- Passes a robot joint's torque from its main bearing to the next link.
- Datum: mouth of the link's socket, plus into the link.
- Socket: 136 mm bore to 15 mm, 20° ramp to 134 mm, stop ledge at 24 mm. Twelve radial M6 screws at 10 mm, first 15° from a 6 mm dowel. It must be sealed here.
- Bearing: inner ring's face at +3.5 mm, 102 mm across, eight M8 threads on 76 mm from 22.5°. The fixed outer ring's nose is 113 mm across.
- Double lip seal for a 125 mm shaft, from −1 to −8 mm; its lips bear at −2.2 and −7.2 mm.
- A 25 mm steel cable tube stands on the axis, toward the bearing; a cable plate needs two M3 threads 38 mm apart.
- Brake stop 800 Nm; coolant outside; 600 a year.

Torque, centring and a running seal all meet here, so everything round is turned from one bar of 7075-T6. Hard anodising protects the 125 mm track from the lip.

A 10 mm web bolts to the bearing, centred by a 2 mm deep recess. Eight M8 of grade 12.9 at 22 kN and a friction of 0.15 hold 8 × 22 × 0.15 × 38 = 1,003 Nm, above the 800 Nm stop.

The seal's track is a sleeve round the bearing's nose, with 1 mm of clearance. The sleeve ends 2 mm past the seal; its last 2.5 mm are a 25° cone that leads the lip on, so the full 125 mm ends at −7.5 mm, 0.3 mm past the back lip.

On the link's side the spigot is 135.9 mm across, then 133.9 mm with an O-ring groove, and its tip stops on the ledge. The radial M6 threads end blind within the web, so water can't follow them inward.

The tube is pressed into a 24.96 mm bore.

CAD program (build123d, mm):

```python
"""Large output flange."""

import math
from types import SimpleNamespace
from build123d import *

SEAM_FIT = 0.1
PRESS = 0.01
SEAL_RAMP, LAND_LEAD, LAND_PAST = 25, 2.5, 2  # cones that lead a seal's lip onto its land; the output flange's length of it, and how far it ends past the seal
ORING_SQUEEZE = 0.18
LEAD = 0.5  # lead-in chamfers
GAP = 0.5  # running gap between a housing and the next link
PITCH = {2.5: 0.45, 3: 0.5, 4: 0.7, 5: 0.8, 6: 1, 8: 1.25, 20: 1.5}
CLEAR = {2.5: 2.9, 3: 3.4, 4: 4.5, 5: 5.5, 6: 6.6, 8: 9, 10: 11}
BAND_T = 0.5
BAND_GLUE = 0.05
SEAM_SINK = 0.5
BEARING_W, BEARING_LIP = 7, 3
SHIELD_FLANGE = 4
SHIELD_SPIGOT = 3.5
SNAP_DEPTH = 0.6
WINDING_GAP = 1.5
GEAR_PILOT = 2
CUP_PILOT = 1.5
WAVE_BORE = 10
RING_T = 5
RING_W = 7
RING_GAP = 1
READER_T = 5
READER_FLANGE = 1.6
TUBE_STEP = 0.5
LOOP = 9
ANCHOR_M = 3
ANCHOR_PITCH = 38
BOARD_PILLAR = 12
CAP_PILLAR = 50
SKIRT_L = 3
SIZES = dict(
    name=("Large", "Middle", "Small"),
    d=(150, 118, 87),  # barrel and branch
    front=(82.5, 62.5, 58.5),  # centre to the output face
    branch=(96, 73, 57),  # centre to the branch's band
    band=(20, 19, 9.5),
    lip=(0, 0, 2.5),  # land beyond the band
    blend=((40, 48), (30, 36), (22, 24)),  # run of the branch's blend along the barrel's flank, each way
    seam=(55, 42, 29),  # centre to the cap's seam
    slant=(18.5, 18.5, 21),
    top=(100, 89, 75),
    top_d=(148, 112, 84),
    top_edge=(12, 8, 6.5),
    overhang=(2, 2.2, 2),
    disc_d=(116, 93, 64),
    dish_depth=(4, 3, 2.5),
    cap_circle=(127, 101, 72),
    wall=(5, 4.5, 3.5),
    sleeve_wall=(5, 4.5, 4),
    bulkhead_t=(13, 11, 8),
    lug=(30, 22, 12),  # top of the ribs that carry the cap
    rim_pillar=(15, 20, 25),  # the cap's two short pillars
    socket=(136, 106, 78),  # H7
    socket_depth=(24, 22, 14),
    screw_at=(10, 9.5, 6.7),  # from the mouth
    ramp_at=(15, 14, 9.2),
    seal_bore=(134, 104, 77),  # H8
    oring=((130, 2), (100, 2), (74, 1.5)),  # greased
    oring_at=(20, 18.5, 11.7),
    seam_screw=((12, 6, 16), (8, 5, 12), (8, 3, 10)),  # count, thread, length
    link_anchor=(114, 89, ANCHOR_PITCH),  # between the screws of the anchor on a link's spigot
    dowel=((6, 12, 4), (5, 10, 3), (4, 8, 2)),  # across, long, thread to pull it by
    seal=((125, 140, 7), (100, 110, 5), (72, 80, 4)),
    web=(10, 8, 7),  # of the output flange
    anchor=((18, 25), (10, 16), (5, 12)),  # how far it stands off the web, length of its screws
    pocket=(100, 78, 56),  # inside every spigot; its wall keeps the seam's holes blind
    gear_size=(32, 25, 20),  # cup-type strain-wave gear
    ratio=(120, 120, 100),
    gear_d=(138, 107, 78),
    gear_l=(57, 46, 37),
    gear_out=(4, 6, 4),  # it stands out of the housing
    nose=((113, 20), (86, 19), (64, 16)),  # of the main bearing: across, long
    rollers=((102, 5.5, 22), (77, 4, 21), (54, 3, 7.5)),  # their circle, depth of their vee, its place from the output face
    tilt=(700, 350, 100),  # Nm that the main bearing allows: a third of its static moment rating
    inner_w=(17, 16, 12),  # of its inner ring, between output flange and flexspline
    cup=((81, 0.4), (62, 0.3), (51, 0.25)),  # across, wall
    boss=((52, 26, 8), (40, 20, 4.5), (32, 16, 4)),  # the cup's standard boss: across, bore, thick with its clamp ring
    shim=(0.1, 0.1, 0),  # the friction shim under the boss
    cup_screw=((8, 8, 20), (8, 6, 12), (8, 5, 10)),
    cup_circle=(40, 30, 24),  # the standard circles of these gear sizes
    spline_spigot=(90, 67, 54),
    spline_w=(20, 14, 8),
    wave_hub=(5, 6, 9),  # it reaches into the cup
    gear_screw=((12, 6, 55), (8, 5, 45), (8, 4, 35)),
    gear_circle=(125, 96, 70),
    out_screw=((8, 8, 20), (8, 6, 16), (8, 4, 12)),
    out_circle=(76, 58, 40),
    stator=((100, 60, 26, 7), (80, 52, 23, 6), (50, 34, 14, 4.5)),  # outside, bore, stack, end turns
    shield_gap=(4, WINDING_GAP, 4),  # from the bearing shield's face to the end turns
    lead_slot=((25, 36), (17, 28), (17, 19.5)),  # wide, from the axis
    rotor_bore=(40, 30, 26),
    bearing=(("6807", 35, 47, BEARING_W), ("6805", 25, 37, BEARING_W), ("6804", 20, 32, BEARING_W)),
    washer_free=(3, 2.2, 1.9),  # free height of the wave washer behind the rear bearing
    shield_boss=(55, 45, 35),  # round the front bearing; its end stands inside the winding
    shaft_end=(33, 24, 19),
    clip=((31.3, 3.7, 5.2, 1.5), (22.9, 3, 4.4, 1.2), (18, 2.5, 3.9, 1.2)),  # DIN 471: groove, back, lug, thick
    flat=(1, 0.8, 0.6),
    shaft_bore=(27, 19, 16),
    tube=(25, 17, 15),
    tube_press=(0.04, 0.03, 0.03),  # in the output flange
    tube_seal=((25, 47, 5), (17, 35, 5), (15, 28, 5)),
    tube_bearing=(("6705", 25, 32, 4), ("6703", 17, 23, 4), ("6702", 15, 21, 4)),
    brake=((78, 16), (58, 13), (40, 10)),
    pillar_circle=(86, 66, 49),
    board_d=(112, 88, 64),
    duct=(66, 52, 38),  # radius of the cables' way down between sleeve and wall
    lead=(2.8, 2.4, 1.8),  # one of the motor's three
    loop=(9, 7.5, 6),  # its bends
    motor_plug=("Large motor plug", "Motor plug", "Motor plug"),
    rated=(279, 135, 37),  # Nm: the motor's rating times the ratio, at 75% efficiency
    peak=(459, 217, 70),  # Nm: the board's current limit, at or under the gear's repeated peak
    momentary=(892, 395, 191),  # Nm that the gear bears in a brake stop; the brakes give 800, 320 and 80 at most
    speed=(120, 150, 180),
    motor_rating=("3.1 Nm, 9 Nm peak", "1.5 Nm, 4.5 Nm peak", "0.5 Nm, 1.7 Nm peak"),
    nm_per_amp=(0.135, 0.108, 0.105),  # 39 V between phases at full speed
    phase_amps=(38, 22, 9),  # at peak torque
    fuse=(20, 12, 5),  # A, before the bridges
    brake_rating=("5 Nm", "2 Nm", "0.6 Nm"),
    brake_watts=(12, 8, 4),
)
FLAT_PLUGS = {"Harness plug": (10.2, 20, 5.2), "Control plug": (8.2, 12, 5), "Motor plug": (14, 20, 5.4), "Large motor plug": (22, 22, 8)}
PLUGS = {**FLAT_PLUGS, "Brake plug": (6, 4.5, 7), "Signal plug": (10.5, 3.5, 7), "Outlet plug": (13.5, 3.5, 7)}
PINS = {  # x, y, hole
    "Harness plug": [(-2.5, -7, 1.8), (2.5, -7, 1.8)], "Control plug": [(x, y, 0.8) for y in (-4.5, -2.5) for x in (-2, 0, 2)],
    "Motor plug": [(-4.6, -7, 1.8), (-1.1, -7, 1.8), (2.4, -7, 1.8), (5.5, -8, 0.7), (5.5, -6, 0.7)],
    "Large motor plug": [(-7.5, -8, 2.6), (-1.5, -8, 2.6), (4.5, -8, 2.6), (9, -9, 0.7), (9, -7, 0.7)],
    "Brake plug": [(-1, 0, 0.8), (1, 0, 0.8)], "Signal plug": [(1.6 * k - 4, 0, 0.7) for k in range(6)], "Outlet plug": [(1.6 * k - 5.6, 0, 0.7) for k in range(8)]}
TUBE_POWER_X, TUBE_CONTROL_X, BRANCH_POWER_X, BRANCH_CONTROL_X, MOTOR_EDGE = -13.8, -23.4, -11.3, -1.6, 3  # on every drive board


def sin(angle):
    return math.sin(math.radians(angle))


def cos(angle):
    return math.cos(math.radians(angle))


def tan(angle):
    return math.tan(math.radians(angle))


class Size(SimpleNamespace):
    __hash__ = object.__hash__


def duct_y(j, x):
    return math.floor(2 * math.sqrt(j.duct ** 2 - x ** 2)) / 2


def joint_size(column):
    """One column of SIZES, with the stations along the module's axis that follow from it."""
    j = Size(**{name: values[column] for name, values in SIZES.items()})
    j.r, j.neck = j.d / 2, j.band + j.lip
    j.mouth = j.branch + j.neck
    j.pitch = j.mouth + GAP + j.front
    j.seat_r = j.r - BAND_T - BAND_GLUE
    j.rim = j.seam + SKIRT_L
    j.rim_boss = j.lug + CAP_PILLAR - j.rim_pillar
    j.gear_face = -j.front - j.gear_out
    j.gear_rear = j.gear_face + j.gear_l
    j.bulkhead = j.gear_rear + SHIELD_FLANGE
    j.front_bearing = j.gear_rear + BEARING_LIP
    j.stack_front = j.bulkhead + SHIELD_SPIGOT + j.shield_gap + j.stator[3]
    j.stack_rear = j.stack_front + j.stator[2]
    j.rear_bearing = j.stack_rear + j.stator[3] + WINDING_GAP
    j.rear = j.rear_bearing + BEARING_W + BEARING_LIP
    j.sleeve_r = j.stator[0] / 2 + j.sleeve_wall
    j.winding_r = j.stator[0] / 2 - 3
    j.wave_front = j.gear_rear - j.spline_w + 1 - j.wave_hub
    j.shaft_front = j.wave_front + j.tube_seal[2] + GAP
    j.wave_seat = j.wave_front + WAVE_BORE
    j.motor_ring = j.rear + j.brake[1] + RING_GAP
    j.reader = j.motor_ring + RING_T + RING_GAP
    j.output_ring = j.reader + READER_T + RING_GAP
    j.board = j.reader + READER_FLANGE + BOARD_PILLAR
    j.web_face = j.gear_face - j.web
    j.floor = j.gear_out - GAP + j.web  # of the output flange's pocket, in its seam's frame
    j.cup_face = j.gear_face + j.inner_w - CUP_PILOT
    j.cup_seat = j.inner_w - CUP_PILOT - j.shim  # in the main bearing's inner ring
    j.snap_groove = j.bearing[2] + 2 * SNAP_DEPTH
    j.ring_seat = j.tube - 2 * TUBE_STEP
    j.flange_r = j.pillar_circle / 2 + 3.5
    j.code_r = j.shaft_end / 2 + RING_W
    to_tube = lambda kind, x, mouth: (kind, x, mouth + PLUGS[kind][1] / 2, 180)
    to_duct = lambda kind, x, loop: (kind, x, duct_y(j, abs(x) + PINS[kind][-1][0]) - loop - PLUGS[kind][1] / 2, 0)
    j.plugs = {  # kind, x, y, turn
        "tube power": to_tube("Harness plug", TUBE_POWER_X, -15), "branch power": to_duct("Harness plug", BRANCH_POWER_X, LOOP),
        "tube control": to_tube("Control plug", TUBE_CONTROL_X, -10), "branch control": to_duct("Control plug", BRANCH_CONTROL_X, LOOP),
        "motor": to_duct(j.motor_plug, MOTOR_EDGE + PLUGS[j.motor_plug][0] / 2, j.loop),
        "brake": ("Brake plug", j.board_d / 2 - 5, 4, 90), "encoder": ("Signal plug", j.board_d / 2 - 5, -5.5, 90)}
    return j


LARGE, MIDDLE, SMALL = map(joint_size, range(3))
LOW = (Align.CENTER, Align.CENTER, Align.MIN)


def bevelled(corners):
    """An (r, z) outline in which a corner given as (r, z, size) is chamfered."""
    points = []
    for k, corner in enumerate(corners):
        if len(corner) == 2:
            points.append(corner)
            continue
        for other in (corners[k - 1], corners[(k + 1) % len(corners)]):
            share = corner[2] / math.dist(corner[:2], other[:2])
            points.append(tuple(a + (b - a) * share for a, b in zip(corner[:2], other[:2])))
    return points


def section(corners):
    """The half section of a round piece, to be revolved about Z."""
    with BuildSketch(Plane.XZ) as sketch:
        with BuildLine():
            Polyline(*bevelled(corners), close=True)
        make_face()
    return sketch.sketch


def turned(corners):
    with BuildPart() as part:
        revolve(section(corners), Axis.Z)
    return part.part


def angles(count, first=None):
    return [(180 / count if first is None else first) + k * 360 / count for k in range(count)]


def circle_of(diameter, turns, z=0):
    return [Pos(diameter / 2 * cos(a), diameter / 2 * sin(a), z) for a in turns]


def radial(radius, turns, z):
    """Places on a cylinder, each with its +z pointing outward."""
    return [Rot(0, 0, a) * Pos(radius, 0, z) * Rot(0, 90, 0) for a in turns]


def tap_drill(m):
    return math.floor((m - PITCH[m]) * 10 + 0.5) / 10 if m > 3 else m - PITCH[m]


def drill_depth(m, depth):
    return math.ceil(2 * (depth + 1.6 * PITCH[m])) / 2


def tapped(m, depth):
    """A blind tapped hole from z = 0 downward, with its pilot and drill point."""
    r, floor = tap_drill(m) / 2, drill_depth(m, depth)
    return turned([(0, 1), (m / 2, 1), (m / 2, -depth), (r, -depth), (r, -floor), (0, -floor - r / tan(59))])


def drilled(d, depth):
    return turned([(0, 1), (d / 2, 1), (d / 2, -depth), (0, -depth - d / 2 / tan(59))])


def thread_depth(m, engaged):
    return math.ceil(2 * (engaged + 1.5 * PITCH[m])) / 2


def seam_places(j, radius):
    return radial(radius, angles(j.seam_screw[0]), j.screw_at)


def seam_grip(j):
    """From the top of a seam screw or dowel to the spigot."""
    return j.seat_r - SEAM_SINK - j.socket / 2


def groove_w(j):
    return 1.35 * j.oring[1]


def groove_d(j):
    return round(j.seal_bore - 2 * (1 - ORING_SQUEEZE) * j.oring[1], 1)


def spigot_outline(j, length):
    """The outside of a spigot from its root to its tip, with the O-ring's groove."""
    r, tip, root, half = (j.socket - SEAM_FIT) / 2, (j.seal_bore - SEAM_FIT) / 2, groove_d(j) / 2, groove_w(j) / 2
    return [(r, 0), (r, j.ramp_at), (tip, j.ramp_at + r - tip), (tip, j.oring_at - half), (root, j.oring_at - half), (root, j.oring_at + half),
            (tip, j.oring_at + half), (tip, length, 0.3)]


def dowel_depth(j):
    return round(j.dowel[1] - seam_grip(j) + 0.6, 1)


def flange_outline(j):
    """The output flange in its seam's frame: outside from the gear's side to the tip, then the bores back."""
    land, face, track = -GAP - GAP - j.seal[2] - LAND_PAST, j.gear_out - GAP, j.seal[0] / 2
    bore, pilot, skirt = (j.tube - j.tube_press) / 2, j.rollers[0] / 2, j.nose[0] / 2 + 1
    spigot = spigot_outline(j, j.socket_depth)
    return [(track - LAND_LEAD * tan(SEAL_RAMP), land), (track, land + LAND_LEAD), (track, 0), (*spigot[0], 0.3), *spigot[1:], (j.pocket / 2, j.socket_depth, LEAD),
            (j.pocket / 2, j.floor), (bore, j.floor), (bore, face, 0.3), (pilot, face), (pilot, face - GEAR_PILOT, LEAD), (skirt, face - GEAR_PILOT), (skirt, land, LEAD)]


def seam_thread(j):
    return thread_depth(j.seam_screw[1], j.seam_screw[2] - seam_grip(j))


def spigot_cuts(j):
    """The seam screws' blind threads and the dowel's seat."""
    return [*[at * tapped(j.seam_screw[1], seam_thread(j)) for at in seam_places(j, j.socket / 2)],
            radial(j.socket / 2, [0], j.screw_at)[0] * drilled(j.dowel[0] - PRESS, dowel_depth(j))]


def output_holes(j, z=0):
    return circle_of(j.out_circle, angles(j.out_screw[0]), z)


def anchor_holes(pitch, z=0, turn=0):
    return circle_of(pitch, angles(2, turn), z)


j = LARGE

with BuildPart() as flange:
    revolve(section(flange_outline(j)), Axis.Z)
    with Locations(*output_holes(j)):
        Cylinder(CLEAR[j.out_screw[1]] / 2, j.socket_depth, align=LOW, mode=Mode.SUBTRACT)
    with Locations(*anchor_holes(ANCHOR_PITCH)):
        Cylinder(ANCHOR_M / 2, j.socket_depth, align=LOW, mode=Mode.SUBTRACT)
    add(spigot_cuts(j), mode=Mode.SUBTRACT)

result = flange.part
```
